A servo motor drives a turret's gear train through this pinion, and must come out rearward with it still fitted. Distances count forward from the motor's mounting face. The shaft is 19 mm in diameter and 35 mm long, with an M5 thread in its end and a 6 x 6 x 20 key from 8 to 28 mm; the motor's spigot reaches 3 mm. The wall that carries the motor has a 35 mm hole, 30 mm deep. Beyond it a steel wheel of module 1 with 85 teeth runs at 51 mm centre distance, with its teeth from 48 to 58 mm, and must turn five times slower than the motor. Peak torque is 7.2 N m either way, in gear oil. The yearly number is 500.

Five to one on 85 teeth means 17 teeth, with a tip of only 19 mm. The 19 mm shaft cannot go inside that, so the pinion stands in front of the shaft's end on a sleeve.

The sleeve is 32 mm in diameter, which passes the 35 mm hole and leaves 3.7 mm of wall behind the keyway. The toothed part is 12 mm long, 1 mm over the wheel at each end. Between the two, a neck 14 mm in diameter and 8 mm long lets a gear shaper's cutter run out. The teeth cannot be hobbed: at full depth a 50 mm hob would need a neck of 19 mm to clear the sleeve. An M5 screw through a 5.5 mm bore draws the pinion against the shaft's end.

At 7.2 N m the tooth force is 7.2 / 0.0085 = 850 N. On 10 mm of face that is about 280 MPa at the root, so I use 16MnCr5, case-hardened. The keyway ends in a 7 mm cross hole, where the broaching tool runs out.

CAD program (CadQuery, mm):

```python
"""Motor pinion. Its sleeve slides onto the motor's shaft, is keyed and screwed to it, and comes out rearward with the motor.
Z runs rearward from the toothed end, which lies 59 mm in front of the motor's mounting face."""

from math import acos, cos, degrees, pi, radians, sin, tan
import cadquery as cq

EDGE = 0.5
CLEAR = {5: 5.5}


def polar(r, angle):
    return r * cos(radians(angle)), r * sin(radians(angle))


PINION, BACKLASH = (1, 17), 0.08
TIP = PINION[0] * (PINION[1] + 2)
TOOTHED = 12
PINION_BORE = 19
KEY = (20, 6)
KEYWAY = 2.8
PINION_FLOOR = 24
PINION_L = 52
SLEEVE_D = 32
PINION_NECK = (14, TOOTHED, PINION_FLOOR - 4)
KEYWAY_END = PINION_FLOOR + 5, 7  # run-out for the keyway


def cut_spur_teeth(part, module, teeth):
    """Involute teeth of 20 degrees, one of them on +X."""
    r, pressure = module * teeth / 2, radians(20)
    base, root, tip = r * cos(pressure), r - 1.25 * module, r + 1.1 * module

    def flank(radius, side):
        roll = acos(min(base / radius, 1))
        return polar(radius, side * degrees(pi / 2 / teeth + BACKLASH / 2 / r + tan(roll) - roll - tan(pressure) + pressure))

    low = max(base, r - module)
    feet = [(root, flank(root, side)[1] - side * 0.1 * module) for side in (-1, 1)]
    gap = (
        cq.Workplane("XY")
        .moveTo(*flank(low, -1))
        .threePointArc(flank(r, -1), flank(tip, -1))
        .lineTo(tip + module, 0)
        .lineTo(*flank(tip, 1))
        .threePointArc(flank(r, 1), flank(low, 1))
        .lineTo(*feet[1])
        .lineTo(*feet[0])
        .close()
        .extrude(TOOTHED)
    )
    for k in range(teeth):
        part = part.cut(gap.rotate((0, 0, 0), (0, 0, 1), (k + 0.5) * 360 / teeth))
    return part


neck_d, neck_start, neck_end = PINION_NECK
part = (
    cq.Workplane("XZ")
    .polyline([
        (CLEAR[5] / 2, 0),
        (TIP / 2 - EDGE, 0),
        (TIP / 2, EDGE),
        (TIP / 2, neck_start),
        (neck_d / 2, neck_start),
        (neck_d / 2, neck_end),
        (SLEEVE_D / 2 - EDGE, neck_end),
        (SLEEVE_D / 2, neck_end + EDGE),
        (SLEEVE_D / 2, PINION_L - EDGE),
        (SLEEVE_D / 2 - EDGE, PINION_L),
        (PINION_BORE / 2 + EDGE, PINION_L),
        (PINION_BORE / 2, PINION_L - EDGE),
        (PINION_BORE / 2, PINION_FLOOR),
        (CLEAR[5] / 2, PINION_FLOOR),
    ])
    .close()
    .revolve(360, (0, 0, 0), (0, 1, 0))
)
part = cut_spur_teeth(part, *PINION)

keyway_start, run_out_d = KEYWAY_END
run_out = cq.Workplane("YZ", origin=(0, 0, keyway_start)).circle(run_out_d / 2).extrude(SLEEVE_D)
keyway = cq.Workplane("XY", origin=(0, 0, keyway_start)).box(
    PINION_BORE / 2 + KEYWAY, KEY[1], PINION_L - keyway_start, centered=(False, True, False)
)

result = part.cut(run_out).cut(keyway)
```
